- Keeps rain that runs down a robot's mast from entering the body through the roof.
- The mast is a painted tube, 60 mm across and vertical.
- It passes through a 64 mm hole in a 2 mm aluminium roof, which slopes at 8.5 degrees. The seal sits against the roof's underside.
- A plastic collar 72 mm across is glued to the top of the roof and covers the hole's rim. It clears the mast by 0.5 mm all round, so rain still runs down inside it.
- The roof is lowered over the mast's top end at assembly, with the seal already in place, and may stand a millimetre off centre.
- No pressure, only running water. Sun, frost and years of small vibration.
- 60 needed a year.

Only running water has to be turned away, so a soft lip that touches the tube all round is enough. A moulded collar would need a tool for 60 pieces. A flat ring cut from 3 mm EPDM sheet needs none, and EPDM stands sun and frost.

The bore is 57 mm on a 60 mm mast. The rubber is stretched slightly, and its edge follows the tube. Because the ring lies on a sloping roof, the mast crosses it at 8.5 degrees; the soft edge bends to suit. The mast may also stand a millimetre off centre. With a bore of 59 mm the rubber would overlap the tube by only 0.5 mm at the sides, so a gap of up to 0.5 mm would open and let the rain in. At 57 mm the overlap is 1.5 mm, of which 0.5 mm is left where the mast stands farthest away. Soapy water on the mast helps the tighter ring down.

Outside it measures 80 mm. Around the 64 mm hole that leaves a band 8 mm wide, which is glued to the roof's underside. The band needs no screws and so no further holes in the roof.

CAD program (FreeCAD, mm):

```python
"""Mast wiper."""

import FreeCAD as App
import Part
from FreeCAD import Vector

WIPER_T = 3
MAST_D = 60
COLLAR_D = 72

bore = MAST_D - 3  # overlaps the mast by 1.5 all round, as the roof may stand 1 off centre
outside = COLLAR_D + 8

result = Part.makeCylinder(outside / 2, WIPER_T).cut(Part.makeCylinder(bore / 2, WIPER_T))
Part.show(result)
```
